The cup frame of a glass lifter is a welded steel ladder, and this is its top or bottom member; 400 are needed a year. Taken from the member's middle, three posts, each 50 mm square, butt against one of its long sides at -160, 0 and 160 mm, and at ±185 mm it meets the upright faces of two sockets, 50 mm wide tubes that lead outward at 27 degrees and carry the arms. The worst case is a 981 N pull square to the frame, 527 mm out along one arm, and the finished frame is coated and works indoors.

The pull makes 981 N x 527 mm = 517 N m at the corner, part bending and part twist. A closed square tube takes both, and gives the posts and sockets flat faces to be welded to.

The tube is 50 x 50 mm, to match its neighbours flush, in weldable S235. With a 3 mm wall its section modulus is about 7,900 mm³, so the stress at the corner is 65 MPa even if this member took the whole moment and the side post nothing. The load would then be worst at the middle post, 697 mm from the pull: 981 N x 697 mm = 684 N m, or 87 MPa, still well under the steel's yield of 235 MPa. A 2 mm wall would give about 121 MPa there, right beside the welds.

It is sawn square to 370 mm, the distance between the socket faces. Nothing is drilled: both ends open into the sockets, so hot air can escape during welding.

CAD program (CadQuery, mm):

```python
"""Rung. It runs along z from one end, so the middle that the brief measures from lies at z = 185."""

import cadquery as cq

TUBE = 50
FRAME_WALL = 3
FRAME_R = 5
FRAME_W = 370

size = TUBE
wall = FRAME_WALL
radius = FRAME_R

bore = (
    cq.Workplane("XY")
    .rect(size - 2 * wall, size - 2 * wall)
    .extrude(FRAME_W)
    .edges("|Z")
    .fillet(radius - wall)
)

result = (
    cq.Workplane("XY")
    .rect(size, size)
    .extrude(FRAME_W)
    .edges("|Z")
    .fillet(radius)
    .cut(bore)
)
```
